Needed: a closure for the sawn ends of the two main beams of a welded robot track, 600 a year.

The beam is a rectangular steel tube, 100 mm wide and 200 mm high, with a 5 mm wall and 10 mm outer corner radii. The end is cut square. Coolant and chips should stay out of it as far as possible.

- The closure is never taken off again, and nothing, its joint included, may stand out past the tube's sides.
- One of the beams has no other opening, so air that is heated while the end is being closed must be able to leave.
- It carries no load beyond knocks from pallets and feet.
- It is painted together with the frame.

A flat plate on the end face is enough, laser cut from 4.76 mm S235, close to the tube's 5 mm wall so that both edges heat alike under the torch.

The plate measures 94 × 194 mm, 3 mm smaller than the tube on every side. It still overlaps the 5 mm wall by 2 mm, and the 3 mm ledge left outside takes a fillet weld that stays within the tube's outline. A plate of the tube's full size would push the bead out past the sides. The 8 mm corners roughly follow the tube's radii, so the ledge continues round them.

A 6 mm hole, 80 mm below the middle, lets the air out while the last seam is welded. It is cut with the outline, so the part needs no second operation. It stays open and lets a little mist in.

The part in CadQuery (millimetres):

```python
"""Beam cap."""

import cadquery as cq

STOUT = 4.76
BEAM_W = 100
BEAM_H = 200

result = (
    cq.Workplane("XY")
    .rect(BEAM_W - 6, BEAM_H - 6)
    .extrude(STOUT)
    .edges("|Z")
    .fillet(8)
    .cut(cq.Workplane("XY").center(0, -80).circle(6 / 2).extrude(STOUT))
)
```
